- Two of these stand upright between the floor and roof plates of a drone's centre frame and carry landing loads along it.
- Datum: middle of the web, x along it.
- The plates' inner faces are 42 mm apart. Both have M3 clearance holes at x = ±12, ±36 and ±80.
- At x = ±80 on top, the M3 studs of the battery posts reach 6 mm below the plate.
- A leg's 1,040 N enters through the plates at x = 25 and leaves toward the two ends.
- Room: a leg socket stands 3.1 mm from the centre plane on one side, a circuit board 22 mm on the other. Along x, ±130 mm is free.
- Keep it light; it flies.
- Need: 80 a year.

The near end takes the larger share of the load: 1,040 × 105 / 160 = 682 N of shear. A plain 6 mm plate would carry that easily but weigh more than it needs to, so I open five windows and leave a 7 mm post at every screw position.

The top and bottom chords are 5 mm deep. In the widest window, 37 mm, each chord takes 341 N. Where the 5.5 mm corner radius ends, the bending stress is 341 × 13 / 25 = 177 MPa, against about 275 MPa yield for 6061-T6.

The 6 mm thickness leaves 1.5 mm of metal either side of an M3 thread and just clears the leg socket. The twelve threads are blind, with 7 mm of full thread for the 6 mm studs. The web is milled from plate, 167 mm long, and tapped in both edges.

The part in FreeCAD (millimetres):

```python
"""Frame web. Built flat, with its length along x and its height along y."""

import FreeCAD as App
import Part
from FreeCAD import Vector

BLOCK_H = 42
WEB_T = 6
WEB_Y = (-80, -36, -12, 12, 36, 80)
WEB_POST = 7
WEB_CHORD = 5
PITCH = {3: 0.5, 4: 0.7}
BACK = Vector(0, 1, 0)
FRONT = Vector(0, -1, 0)


def bores(shape, starts, way, d, depth):
    return shape.cut([Part.makeCylinder(d / 2, depth, start, way) for start in starts])


def blind_threads(shape, starts, way, d, depth):
    shape = bores(shape, starts, way, d, depth)
    return bores(shape, starts, way, d - PITCH[d], depth + 3 * PITCH[d])


def window(xs, ys, corner):
    """A rounded rectangle between two x and two y, as thick as the web."""
    block = Part.makeBox(xs[1] - xs[0], ys[1] - ys[0], WEB_T, Vector(xs[0], ys[0], -WEB_T / 2))
    upright = [e for e in block.Edges if e.BoundBox.ZLength > WEB_T / 2]
    return block.makeFillet(corner, upright)


length = 2 * WEB_Y[-1] + WEB_POST
web = Part.makeBox(length, BLOCK_H, WEB_T, Vector(-length / 2, -BLOCK_H / 2, -WEB_T / 2))
web = web.cut([window((a + WEB_POST / 2, b - WEB_POST / 2), (WEB_CHORD - BLOCK_H / 2, BLOCK_H / 2 - WEB_CHORD), 5.5) for a, b in zip(WEB_Y, WEB_Y[1:])])
for side, inward in ((1, FRONT), (-1, BACK)):
    web = blind_threads(web, [Vector(x, side * BLOCK_H / 2, 0) for x in WEB_Y], inward, 3, 7)

result = web
Part.show(result)
```
